- Two of these side by side, 52 mm apart inside, hold the top pin of an upright linear actuator that lifts a scrub deck or a squeegee.
- Datum: the 10 mm pin in its lowest position. A vertical steel wall, 3 mm thick, has its face 81 mm away.
- The pin must be free to rise 55 mm, so that the load can rest on the floor and follow it.
- Each wall ends in a lip that juts out 29 mm toward the pin. On one wall its underside is 17 mm below the pin, on the other 64 mm above it.
- Load: the actuator pulls down with up to 900 N on the pair.
- One of the four also anchors a safety wire rope by an M6 screw, at up to about 600 N upward.
- Damp, dirty air. 1,200 a year.

One flat shape serves all four places, so it is laser-cut from 5 mm S235, welded to the wall by its edge and powder-coated.

An upright slot, 10.3 mm wide with 55 mm between its end centres, gives the pin its free rise. The pin's share is 450 N, or 450 / (10 × 5) = 9 MPa on the slot's end.

At the wall the moment is 450 × 81 = 36 N m. The weld edge is 116 mm long and starts 34 mm below the pin, so bending there is only about 3 MPa. The upper edge first runs 23 mm out from the wall and then climbs steeply, which takes it under and round the wall's lip.

An M6 tapped hole, 25 mm toward the wall and 10 mm above the pin, takes the rope. It is in every lug, so there is one part to stock.

The part in CadQuery (millimetres):

```python
"""Lug. A pair on each bulkhead takes an actuator's top pin. Run out to its limit, the actuator leaves the pin part way up the slot,
so that deck and squeegee lie on the floor by their own weight: the deck follows it 30 down and 25 up, the squeegee 15 down and 40 up.
The tapped hole of one holds the upper body's rope."""

import math
import cadquery as cq

THIN, THICK = 3, 5  # the chassis's two sheets
BULKHEAD_GAP = 107.5
ARM = 120
DROOP = 20
HANGER_OUT = 310
LOST_MOTION = 55
ARM_REACH = math.sqrt(ARM**2 - DROOP**2)
PIN_D = 10
LUG_REACH = HANGER_OUT - ARM_REACH - BULKHEAD_GAP - THIN

ROPE_HOLE = (-25, 10)  # tapped M6 for the rope's screw, in every lug

top = LOST_MOTION + 13
piece = (
    cq.Workplane("YZ")
    .polyline([(-LUG_REACH, -34), (-58, -34), (-18, top), (15, top), (15, -15), (-LUG_REACH + 10, -150), (-LUG_REACH, -150)])
    .close()
    .extrude(THICK / 2, both=True)
)
piece = piece.edges("|X").edges(">Z or >Y").fillet(12)
piece = piece.edges(cq.selectors.NearestToPointSelector((0, -58, -34))).fillet(6)

slot = (
    cq.Workplane("YZ")
    .center(0, LOST_MOTION / 2)
    .slot2D(LOST_MOTION + PIN_D + 0.3, PIN_D + 0.3, 90)
    .extrude(THICK, both=True)
)
rope_hole = cq.Workplane("YZ").center(*ROPE_HOLE).circle(6 / 2).extrude(THICK, both=True)

result = piece.cut(slot).cut(rope_hole)
```
